A robot's claw has two jaws, each built from two plates 4.4 mm apart. This job is the lower plate; 600 are needed a year, half for each side.

Take the jaw's pivot as datum, x outward, with the claw pointing to -y. The plate turns on a 5.46 mm pin. M2 screws join it to a drive bush at (7.1, -26.2) and to 3.2 mm spacers at (11, -19.3) and (2.7, -86.2). The opposite jaw is a mirror image with its pivot 17.4 mm away. The tips must meet when the jaws turn inward by 6° and 5°. They open outward by 7° and 11°.

A fixed screw head, 3.5 mm across, lies in the plate's own plane at (16, -11.8). The claw carries 30 g, and a stalled servo can press one jaw's tip with 10 N. Objects should not slip out between the tips and the pivot.

Both sides can share one blank if it is flat and is turned over, so I laser-cut it from 1 mm 6061-T6. The pivot hole is reamed to 5.5 mm, because 0.04 mm of play there is multiplied along an 86 mm jaw.

The arm is narrowest beside the drive bush, about 6.4 mm wide with a 2.2 mm hole in it. Half of the 10 N on each plate, 60 mm further out, gives 5 x 60 / 6.1 = 49 MPa, far below yield.

The tip is a 3 mm radius round its spacer hole. A square tooth on the inner edge, 40 to 45 mm from the pivot, gives a second place to grip. It still stands nearly 4 mm from its partner when the tips touch, so it doesn't hold them apart.

At 11° open the outer edge would run into the fixed screw head. A 2.3 mm radius bite beside the rear spacer lets it pass with about 0.5 mm to spare.

CAD program (CadQuery, mm):

```python
"""Lower jaw plate."""

import math
import cadquery as cq

SHEET = 1.0
M2_CLEAR = 2.2
JAW_PIN, JAW_LUG, JAW_TIP = (7.1, -26.2), (11.0, -19.3), (2.7, -86.2)  # from the pivot, x outward
JAW_ROOT_R, JAW_LUG_R, JAW_TIP_R = 4.3, 2.7, 3.0
JAW_INSIDE = ((2.8, -14.5, 4), (3.7, -18, 4), (3.3, -39.6, 0.5), (-2.4, -39.7, 0.5), (-2.4, -45.3, 0.5), (3.2, -46, 2), (4.2, -49.5, 3), (4, -56.8, 1), (2.8, -58.8, 1), (2.1, -71.6, 1), (-0.4, -74.3, 1))
JAW_OUTSIDE = ((11.6, -74.3, 10), (12.1, -60.6, 1), (10.7, -57.7, 1), (11.3, -38, 2), (9.9, -33.5, 2), (9.9, -22.6, 0.8))
JAW_RELIEF_AT, JAW_RELIEF_R = (13.2, -14.5), 2.3  # passes the fixed screw head
PIVOT_SEAT = 5.5


def polar(centre, radius, angle):
    a = math.radians(angle)
    return centre[0] + radius * math.cos(a), centre[1] + radius * math.sin(a)


def bearing(a, b):
    return math.degrees(math.atan2(b[1] - a[1], b[0] - a[0]))


def tangent(centre, radius, point, side):
    """Where a line from the point touches the circle."""
    return polar(centre, radius, bearing(centre, point) + side * math.degrees(math.acos(radius / math.dist(centre, point))))


def jaw_blank():
    root = (0, 0)
    profile = (
        cq.Workplane("XY")
        .moveTo(*polar(root, JAW_ROOT_R, 28))
        .threePointArc(polar(root, JAW_ROOT_R, 120), tangent(root, JAW_ROOT_R, JAW_INSIDE[0][:2], -1))
    )
    for x, y, _ in JAW_INSIDE:
        profile = profile.lineTo(x, y)
    profile = (
        profile
        .lineTo(*tangent(JAW_TIP, JAW_TIP_R, JAW_INSIDE[-1][:2], 1))
        .threePointArc(polar(JAW_TIP, JAW_TIP_R, -90), tangent(JAW_TIP, JAW_TIP_R, JAW_OUTSIDE[0][:2], -1))
    )
    for x, y, _ in JAW_OUTSIDE:
        profile = profile.lineTo(x, y)
    blank = (
        profile
        .lineTo(*polar(JAW_LUG, JAW_LUG_R, -80))
        .threePointArc(polar(JAW_LUG, JAW_LUG_R, -26), polar(JAW_LUG, JAW_LUG_R, 28))
        .close()
        .extrude(SHEET / 2, both=True)
    )
    for x, y, radius in JAW_INSIDE + JAW_OUTSIDE:
        blank = blank.edges("|Z").edges(cq.selectors.NearestToPointSelector((x, y, 0))).fillet(radius)
    return blank


def make_lower_jaw_plate():
    return (
        jaw_blank()
        .faces(">Z").workplane(origin=(0, 0, 0))
        .pushPoints([JAW_RELIEF_AT]).hole(2 * JAW_RELIEF_R)
        .pushPoints([JAW_PIN, JAW_LUG, JAW_TIP]).hole(M2_CLEAR)
        .pushPoints([(0, 0)]).hole(PIVOT_SEAT)  # turns on the pivot's pin
    )


result = make_lower_jaw_plate()
```
